The first link of a robot arm joins its lowest joint to a mounting plate. Heights are from that plate, on the joint's vertical axis.

- The plate is 250 mm across, with four M10 threads on a 177 mm circle at 45° and two 6 mm dowels on the same circle at 0° and 180°, standing 6.5 mm proud.
- Above, the joint's turned spigot, 132 mm across and 22 mm long, starts at 62 mm. It has eighteen radial M5 threads 14.5 mm further up, every 20° from 5°, but the first of them 3° off pitch, at 8°.
- A 148 mm joint follows, so the top should blend into that. Its housing turns from 84.5 mm up. Between 62 and 84 mm, a metal ring and a rubber band go round a 142 mm collar, fill it up to 148 mm and hide the screws.
- A cable socket with an M20 × 1.5 thread seats 98 mm from the axis, 32 mm up, at the back (90°). Its wires go up through the middle.
- An earth wire needs an M4 screw inside, and the underside needs a cover.
- Loads are up to 1,060 N m of bending and 569 N m of twist.
- 800 a year, painted.

The bolts have to sit outside the joint yet stay easy to reach, so the body flares from 148 mm at the top to 204 mm at the foot. Four scoops over the bolts leave room for washers and a key. Across the 177 mm diagonal, 1,060 N m pulls up to 6 kN on one M10, which clamps a 13 mm pad.

I have it gravity die cast in A356 and heat treated to T6. As cast, the inside narrows all the way up and the scoops open upward, so steel tooling draws out and no sand core is needed.

The collar on top is only 5 mm thick, so the M5 screws can pull it tight on the spigot. Eighteen of them give 18 × 5.8 kN × 0.2 × 0.066 = 1,380 N m of friction.

One dowel hole is reamed to locate the base. The other is 6.3 mm and only sets its angle. The earth screw gets a rib with a bare spot face.

The part in build123d (millimetres):

```python
"""Base."""

import math
from collections import namedtuple
from build123d import *

BASE_HIGH = 62
PITCH = {2: 0.4, 3: 0.5, 4: 0.7, 5: 0.8, 6: 1, 8: 1.25, 10: 1.5}
CLEAR = {2: 2.4, 3: 3.4, 4: 4.5, 5: 5.5, 6: 6.6, 8: 9, 10: 11}
LEAD = 0.5
FLUSH = 0.25
Port = namedtuple("Port", "r collar spigot throat high ring screw screw_z screw_long count first")
LARGE_PORT = Port(74, 71, 66, 58, 22, 8, 5, 14.5, 12, 18, 5)
OFF_PITCH = 3  # degrees, of the first screw, so that a link goes on one way only
BASE_R, BASE_RIM, BASE_BOLTS_R, BASE_PAD, SCOOP_R = 102, 10, 88.5, 14, 23
SOCKET_Z = 32
SOCKET_Y = 100
BASE_COVER_R = 79
BASE_COVER_SCREWS_R = 73.5
EARTH_R = 58
EARTH_ANGLE = 135
EARTH_Z = 16
EARTH_RIB = 12
Bore = namedtuple("Bore", "at along d depth kind sink pitch", defaults=("drill", None, None))
UP, DOWN = (0, 0, 1), (0, 0, -1)
BOTTOM = (Align.CENTER, Align.CENTER, Align.MIN)


def polar(r, angle, z=0):
    return r * math.cos(math.radians(angle)), r * math.sin(math.radians(angle)), z


def around(count, first=0):
    return [first + 360 * k / count for k in range(count)]


def countersunk(at, along, screw, depth):
    """Takes the head of an ISO 10642 screw just under the face."""
    return Bore(at, along, CLEAR[screw], depth, "cone through", (2.24 * screw + 2 * FLUSH, FLUSH))


def tapped(at, along, screw, depth, through=False, pitch=None, sink=None):
    return Bore(at, along, screw, depth, "tap through" if through else "tap", sink, pitch or PITCH[screw])


def drill(holes):
    """Cuts holes into the part being built. A blind thread is drilled three pitches deeper."""
    cutters = []
    for hole in holes:
        r, steps = hole.d / 2, [(hole.d / 2, 0)]
        if "cone" in hole.kind:
            steps = [(hole.sink[0] / 2, 0), (r, hole.sink[0] / 2 - r)]
        elif hole.sink:
            steps = [(hole.sink[0] / 2, 0), (hole.sink[0] / 2, hole.sink[1]), (r, hole.sink[1])]
        steps += [(r, hole.depth)]
        if hole.kind == "tap":
            steps += [(r - hole.pitch / 2, hole.depth), (r - hole.pitch / 2, hole.depth + 3 * hole.pitch)]
        half = Face(Wire.make_polygon([(x, 0, z) for x, z in [(0, 0), *steps, (0, steps[-1][1])]]))
        cutters.append(Plane(hole.at, z_dir=hole.along) * Rot(Z=17) * Solid.revolve(half, 360, Axis.Z))
    add(cutters, mode=Mode.SUBTRACT)


def chamfered(corners):
    """An outline in which a corner (x, y, c) is broken by c."""
    points = []
    for before, (x, y, *broken), after in zip(corners[-1:] + corners, corners, corners[1:] + corners[:1]):
        for other in (before, after) if broken else ():
            step = broken[0] / math.dist((x, y), other[:2])
            points.append((x + (other[0] - x) * step, y + (other[1] - y) * step))
        points += [] if broken else [(x, y)]
    return points


def spin(corners, mode=Mode.ADD, on=Plane.XY):
    """Revolves an outline of (radius, height) about the normal of a plane."""
    with BuildSketch(Plane(on.origin, on.x_dir, -on.y_dir)) as half:
        Polygon(*chamfered(corners), align=None)
    revolve(half.sketch.faces(), Axis(on.origin, on.z_dir), mode=mode)


def collar_outline(port):
    return [(port.spigot, -1), (port.collar, -1), (port.collar, port.high, 0.3), (port.spigot, port.high, LEAD)]


def port_angles(port):
    first, *others = around(port.count, port.first)
    return [first + OFF_PITCH, *others]


def collar_holes(port, on=Plane.XY):
    def inward(angle, z):
        return tuple(on.from_local_coords(polar(port.collar, angle, z))), tuple(on.from_local_coords(polar(-1, angle)) - on.origin)

    return [countersunk(*inward(a, port.screw_z), port.screw, port.collar - port.spigot + 0.5) for a in port_angles(port)]


def base_outside(stock=0):
    """The flared base with its four scoops and the pad for the socket; stock is what the foundry adds."""
    port = LARGE_PORT
    with BuildPart() as solid:
        spin([(0, -stock), (BASE_R + stock / 20, -stock), (BASE_R - BASE_RIM / 20, BASE_RIM), (port.r + 0.3, BASE_HIGH - 5), (port.r - stock * 0.06, BASE_HIGH + stock), (0, BASE_HIGH + stock)])
        with BuildSketch(Plane.XY.offset(4)):
            with Locations((0, SOCKET_Y - 20)):
                RectangleRounded(42, 42, 6)
        extrude(amount=SOCKET_Z + 14, taper=2)
        with BuildSketch(Plane.XY.offset(BASE_PAD)):
            with PolarLocations(port.r + 1 + SCOOP_R + 15, 4, 45):
                SlotCenterToCenter(30, 2 * SCOOP_R)
        extrude(amount=BASE_HIGH, taper=-1, mode=Mode.SUBTRACT)
    return solid.part


def base_room(stock=0):
    throat, top = LARGE_PORT.throat, BASE_HIGH + 24
    with BuildPart() as room:
        spin([(0, -stock), (68 + stock / 20, -stock), (65.8, 44), (throat, BASE_HIGH - 8), (throat - 1.6, top), (0, top)])
        with BuildSketch(Plane.XY.offset(EARTH_Z - 1)):
            with PolarLocations(EARTH_R + EARTH_RIB / 2, 1, EARTH_ANGLE):
                SlotCenterToCenter(EARTH_RIB, EARTH_RIB)
        extrude(amount=top, taper=-1.5, mode=Mode.SUBTRACT)
    return room.part


def earth_hole():
    """Its spot face is left bare."""
    return tapped(polar(EARTH_R, EARTH_ANGLE, EARTH_Z - 1), UP, 4, 13.5, sink=(16, 1))


def base_bolt_holes():
    return [Bore(polar(BASE_BOLTS_R, a, BASE_PAD), DOWN, CLEAR[10], BASE_PAD, "through", (24, 1)) for a in around(4, 45)]


def base_under_holes():
    dowels = [Bore(polar(BASE_BOLTS_R, 0), UP, 6, 9, "ream"), Bore(polar(BASE_BOLTS_R, 180), UP, 6.3, 9)]  # one locates, the other only clocks
    return dowels + [tapped(polar(BASE_COVER_SCREWS_R, a, 4), UP, 3, 6) for a in around(4, 20)]


def base_socket_hole():
    return tapped((0, SOCKET_Y + 2, SOCKET_Z), (0, -1, 0), 20, 40, True, 1.5, (28, 4))


top = Plane.XY.offset(BASE_HIGH)
with BuildPart() as piece:
    add(base_outside())
    spin(collar_outline(LARGE_PORT), on=top)
    add(base_room(), mode=Mode.SUBTRACT)
    Cylinder(BASE_COVER_R + 0.5, 4, align=BOTTOM, mode=Mode.SUBTRACT)
    drill(base_bolt_holes() + base_under_holes() + collar_holes(LARGE_PORT, top) + [base_socket_hole(), earth_hole()])

result = piece.part
```
